- Purpose: anchors the tail of a trainer's cable to its sliding carriage. Two lugs sit one above the other, 63.5 mm apart.
- Measured from the stud's axis, the carriage's side is 24.6 mm away. It is a steel tube with a flat 31.8 mm wide. On the other side the frame is 55 mm away.
- The stud is 10 mm thick and upright. M10 nuts, 16 mm across flats, clamp it to the upper lug; the lower lug only guides it.
- The stud's shank ends 15 mm below the lower lug. To take up stretch it is drawn up by as much as 20 mm and must stay guided.
- The cable pulls down with 350 N.
- Dry indoor use, with some sweat.
- 1,600 pieces a year.

With the stud drawn up by 20 mm, its shank ends 5 mm above the lower lug's underside. The lug must be thicker than that to go on guiding it. Plate of 7.94 mm keeps almost 3 mm of engagement.

Strength then follows: 350 N at 24.6 mm is 8.6 N·m, about 26 MPa at the foot. It is S355, laser-cut, tumbled, and welded and coated with the carriage.

The outline is a round end of 11 mm radius, which holds the nut's 18.5 mm corners, and flanks that open to 31.8 mm at the foot. That uses the whole flat of the tube for the weld and stops short of its rounded corners. The hole is 10.3 mm, so that two welded lugs still line up for a 10 mm stud.

The part in CadQuery (millimetres):

```python
"""Stud lug."""

from math import asin, atan2, cos, hypot, sin
import cadquery as cq

THICK = 7.94
PITCH_R = 36
PIN_HOLE = 10.3
FOOT_X = 381
RAIL_X = 467
SLEEVE = 50.8
SLEEVE_R = 9.5
SLEEVE_FLAT = SLEEVE - 2 * SLEEVE_R
LUG_R = 11
STUD_X = RAIL_X - FOOT_X - PITCH_R  # plumb over the cable where it leaves the bottom pulley


def tab_outline(r, reach, width):
    """A round end at the origin, whose flanks open to a foot at y = reach."""
    lean = atan2(width / 2, reach) - asin(r / hypot(width / 2, reach))
    x, y = r * cos(lean), -r * sin(lean)
    return (
        cq.Workplane("XY")
        .moveTo(-x, y)
        .threePointArc((0, -r), (x, y))
        .lineTo(width / 2, reach)
        .lineTo(-width / 2, reach)
        .close()
    )


r = LUG_R
reach = STUD_X - SLEEVE / 2
width = SLEEVE_FLAT
t = THICK
hole = PIN_HOLE

result = tab_outline(r, reach, width).moveTo(0, 0).circle(hole / 2).extrude(t)
```
